Moves eight pistons of a pipetting head together. Datum: middle of the piston row, level with the undersides of the pistons' clips (mm).

- Pistons: 3 across, pitch 9 along y. Each has a clip 6 across and 0.6 thick, 1.5 of head above it, and on top a spring 3 across and 5 long when fitted. They must float 0.2 sideways.
- A keeper plate closes the underside at z 0, with M3 screws at x 9.5, y ±22.
- Guide: a ball carriage with its face at x −6; M3 threads 15 × 16 apart around y 22, z 19, 3 deep.
- Lead nut: axis at x 23, y 0; barrel 10.2, flange 22 on top, four M3 screws on a 16 circle.
- Push: 100 N up or down, 45 mm of stroke.
- Ejection: in the last 6 mm of the downward stroke the keeper pushes two rods, 5 across, at x 0, y ±41. The bar must back the keeper there.
- Home sensor: 8 across, fixed, 0.3 off the bar's face at x −6. Its axis is at y 41, and at z 49 when the bar is at its lowest.
- Highest level for the nut's flange: z 40.
- 300 a year.

Pistons, guide and screw nut lie on three different lines, and the bar must hold them together without rocking. It is one milled block of aluminium 6061, 42 × 92 × 32 mm.

Each piston gets a pocket from below: 6.5 mm across and 0.7 mm deep for its clip, then 3.4 mm across and 7.1 mm deep for head and spring. The head has 0.2 mm of side play, so a small error of pitch doesn't bend a piston.

The height follows from the guide's screws. The lower pair crosses the piston row at z 11, above the pockets, and the upper pair sits 16 mm higher. Their heads lie in deep counterbores from the far side, so M3 × 20 screws reach the guide.

The nut's axis is 23 mm from the pistons. At 100 N that makes 2.3 N m, which the ball carriage takes. A 10.4 mm bore passes the nut's barrel.

The part in build123d (millimetres):

```python
"""Drive bar. Its origin is the middle of its underside, 15 mm in +x from the brief's datum."""

from itertools import product as each_of
from typing import NamedTuple
from build123d import *

X, Y, Z = Vector(1, 0, 0), Vector(0, 1, 0), Vector(0, 0, 1)
UP = (Align.CENTER, Align.CENTER, Align.MIN)
CUT = Mode.SUBTRACT


class Block(NamedTuple):
    """The room that a piece or feature takes. A piece's origin is the middle of its block's underside."""
    left: float
    right: float
    front: float
    back: float
    bottom: float
    top: float

    def but(self, **faces):
        return self._replace(**faces)

    def mirrored(self):
        return self.but(left=-self.right, right=-self.left)

    @property
    def size(self):
        return Vector(self.right - self.left, self.back - self.front, self.top - self.bottom)

    @property
    def middle(self):
        return Vector(self.left, self.front, self.bottom) + self.size / 2

    @property
    def at(self):
        return Pos(self.middle.X, self.middle.Y, self.bottom)


class Screws(NamedTuple):
    """A pattern of screws or studs. It places them, and gives the holes to both pieces that they join."""
    name: str
    kind: str
    d: int
    length: float
    way: Vector  # where the shanks point
    points: list  # where the heads bear
    sunk: float = 0  # depth of the counterbores

    def nuts(self, name, kind, grip):
        """The nuts that bear from the other side."""
        return Screws(name, kind, self.d, self.length - grip, -self.way, [point + self.way * grip for point in self.points])

    @property
    def places(self):
        return [Plane(point, z_dir=-self.way).location for point in self.points]


class Guide(NamedTuple):
    """A miniature ball rail and its carriage."""
    wide: float
    high: float
    pitch: float
    seat: float  # height at which the rail's screws bear
    top: float
    gap: float
    block_wide: float
    block_long: float
    steel: float  # the carriage's body between its plastic end caps
    along: float
    across: float


class Coil(NamedTuple):
    """A compression spring."""
    wire: float
    outer: float
    coils: float
    free: float
    fitted: float


def about(middle, pitch, count=2):
    return tuple(middle + pitch * (i - (count - 1) / 2) for i in range(count))


def grid(*axes):
    return [Vector(point) for point in each_of(*[a if isinstance(a, tuple) else (a,) for a in axes])]


def round_nut(axis, top):
    """Where the four screws of a lead nut bear on its flange."""
    return [Vector(axis.X, axis.Y, top + NUT_FLANGE) + way * NUT_CIRCLE / 2 for way in (X, Y, -X, -Y)]


CAP, BUTTON, SUNK = SCREW_KINDS = "ISO4762", "ISO7380", "ISO10642"
PITCH = {3: 0.5, 4: 0.7, 5: 0.8, 6: 1, 8: 1}  # the tapped M8 threads have the fine pitch
CLEAR = {3: 3.4, 4: 4.5, 5: 5.5, 6: 6.6, 8: 9}
COUNTERBORE = {3: 6.5, 4: 7.5, 5: 10, 6: 11}
MGN15 = Guide(15, 10, 40, 5.5, 16, 4, 32, 42.1, 26.7, 20, 25)
MGN9 = Guide(9, 6.5, 20, 3, 10, 2, 20, 39.9, 29.9, 16, 15)
NUT_BORE = 10.4
NUT_CIRCLE = 16
NUT_FLANGE = 3.5
WELL_PITCH = 9
SKIN = 1.52
THICK = 3.04
BEAM = Block(-335, 335, 432, 495.5, 274, 375)
CARRIAGE = Block(-278, -158, 424, 504, BEAM.top + MGN15.top, 400)
ARM = Block(CARRIAGE.left, -263, 97, 500, 340, 460)
SADDLE = Block(ARM.right + MGN15.top, -209, 126, 184, 337, 423)
COLUMN = Block(SADDLE.right, -200, 105, 183, 305, 573)
HEAD_Y = 150
Z_CAP = Block(-257, COLUMN.left, 112, 224, 554, COLUMN.top)
Z_MOTOR = Vector(Z_CAP.middle.X, 201, Z_CAP.top)
NUT_BLOCK = Block(SADDLE.left + 1, COLUMN.right + MGN15.top, Z_MOTOR.Y - 13, Z_MOTOR.Y + 13, 490, 510)
HEAD = Block(NUT_BLOCK.right, -92, 100, 222, 341, 645)
HEAD_PLATE = Block(HEAD.left, HEAD.left + 9, HEAD.front + 2, HEAD.back - SKIN, HEAD.bottom, HEAD.top - SKIN)
CHANNEL_X, CHANNELS = -159, about(HEAD_Y, WELL_PITCH, 8)
PISTON_HEAD = 1.5
BORE = 3.4
PISTON_SPRING = Coil(0.4, 3, 5, 7.2, 5)  # 5 N, three times the seal's drag, keeps each piston on its clip and the clip on the keeper
DRIVE_BAR = Block(HEAD_PLATE.right + MGN9.top, -123, HEAD_Y - 46, HEAD_Y + 46, 426, 458)
KEEPER = DRIVE_BAR.but(left=DRIVE_BAR.left + 1, right=-143, bottom=DRIVE_BAR.bottom - THICK, top=DRIVE_BAR.bottom)
PISTON_CLIP = (2.3, 6, 0.6)
CLIP_PLAY = 0.05
P_RAIL_Y = 172
P_BLOCK = 445
SHELF = Block(HEAD_PLATE.right, -112, HEAD_Y - 36, HEAD_Y + 36, 520, 535)
P_MOTOR = Vector(-136, HEAD_Y, SHELF.top)
KEEPER_SCREWS = Screws("Keeper screw", BUTTON, 3, 8, Z, grid(-149.5, about(HEAD_Y, 44), KEEPER.bottom))
DRIVE_BAR_SCREWS = Screws("Drive bar screw", CAP, 3, 20, -X, grid(DRIVE_BAR.left + 17.5, about(P_RAIL_Y, MGN9.across), about(P_BLOCK, MGN9.along)), sunk=25)
P_NUT_SCREWS = Screws("Piston nut screw", CAP, 3, 10, -Z, round_nut(P_MOTOR, DRIVE_BAR.top))


def solid(block, radius=0, axis=Axis.Z, mode=Mode.ADD):
    """A block, with its edges along the axis rounded."""
    with BuildPart() as tool:
        with Locations(block.middle):
            Box(*block.size)
        if radius:
            fillet(tool.edges().filter_by(axis), radius)
    add(tool.part, mode=mode)


def drill(points, way, d, depth):
    with Locations(*[Plane(point, z_dir=way) for point in points]):
        Cylinder(d / 2, depth, align=UP, mode=CUT)


def cleared(*patterns):
    """Clearance holes, with their counterbores or countersinks."""
    for screws in patterns:
        drill(screws.points, screws.way, CLEAR[screws.d], screws.length)
        if screws.sunk:
            drill(screws.points, -screws.way, COUNTERBORE[screws.d], screws.sunk)
        if screws.kind == SUNK:
            with Locations(*[Plane(point, z_dir=screws.way) for point in screws.points]):
                Cone(1.12 * screws.d, screws.d / 2, 0.62 * screws.d, align=UP, mode=CUT)


def tapped(*patterns, through=False):
    """Threads go 1.5 pitches past the screws' tips and their core holes as far again, or they go through."""
    for screws in patterns:
        pitch = PITCH[screws.d]
        drill(screws.points, screws.way, screws.d, screws.length + (5 if through else 1.5 * pitch))
        drill(screws.points, screws.way, screws.d - pitch, screws.length + 3 * pitch)


def own(piece, block):
    """The piece about its own origin."""
    with BuildPart() as moved:
        add(block.at.inverse() * piece.part)
    return moved.part


def channels(z, ys=CHANNELS):
    return grid(CHANNEL_X, ys, z)


with BuildPart() as bar:
    solid(DRIVE_BAR)
    drill(channels(DRIVE_BAR.bottom), Z, PISTON_CLIP[1] + 0.5, PISTON_CLIP[2] + 2 * CLIP_PLAY)  # the pistons float sideways
    drill(channels(DRIVE_BAR.bottom), Z, BORE, PISTON_CLIP[2] + PISTON_HEAD + PISTON_SPRING.fitted)
    drill([P_MOTOR], -Z, NUT_BORE, P_MOTOR.Z - DRIVE_BAR.bottom)
    cleared(DRIVE_BAR_SCREWS)
    tapped(KEEPER_SCREWS, P_NUT_SCREWS)

result = own(bar, DRIVE_BAR)
```
